A swing bolt holds down the tail of a pressure arm. Between the bolt's coil spring and the tail goes a loose piece that passes the force on and lets the bolt swing in and out by hand.

- Bolt: 5 mm neck above a 6 mm shank; the shoulder between them lies 1.3 mm below the tail's top.
- Tail: aluminium, with a slot 6.4 mm wide for the bolt. At its open end the top slopes down 2.5 mm over 4.5 mm, and the piece must climb this slope.
- Spring: 10 mm outside, 1.5 mm wire; at full pressure it gives 87 N and is 16.5 mm long.
- A sleeve of 12.4 mm bore comes down round the spring to 0.8 mm above the tail.
- The bolt swings 40 degrees, each time the rolls are opened.
- Yearly need: 400.

Under spring force the piece slides over an aluminium edge, so it is brass C360, which runs on both the steel bolt and the arm without seizing. It is turned in one chucking.

The plate is 12 mm across and 2 mm thick: wide enough for the 10 mm spring, and still 0.2 mm a side inside the sleeve when that comes right down. Its lower edge has a 1 mm bevel, which meets the tail's slope and rides up it instead of catching.

Beside the slot at least 19 mm² of the plate rests on the tail, so 87 N presses with 4.6 MPa. The spring's coil stands over that land and hardly bends the plate.

A stem of 6.6 mm rises 5 mm into the spring's 7 mm bore and keeps it central. The 5.1 mm bore slides on the neck, so the cup can follow the tail down until it meets the shoulder.

The model, in build123d:

```python
"""Thrust cup."""

from build123d import *

BREAK = 0.3
CUP_D, CUP_T, CUP_STEM, CUP_BORE, CUP_BEVEL = 12, 2, (6.6, 7), 5.1, 1


def half_section(axis, *corners):
    """The sketch of a turned piece from corners (station, diameter) or (station, diameter, chamfer)."""
    spots, points = [Vector(c[0], c[1] / 2) for c in corners], []
    for k, corner in enumerate(corners):
        beside = (spots[k - 1], spots[(k + 1) % len(spots)])
        points += [spots[k] + (other - spots[k]).normalized() * corner[2] for other in beside] if len(corner) > 2 else [spots[k]]
    return {"X": Plane.XY, "Y": Plane.YZ, "Z": Plane.ZX}[axis] * Face(Wire.make_polygon(points))


stem_d, height = CUP_STEM
with BuildPart() as part:
    revolve(half_section("Z", (0, CUP_BORE), (0, CUP_D, CUP_BEVEL), (CUP_T, CUP_D), (CUP_T, stem_d), (height, stem_d, BREAK), (height, CUP_BORE)), Axis.Z)

result = part.part
```
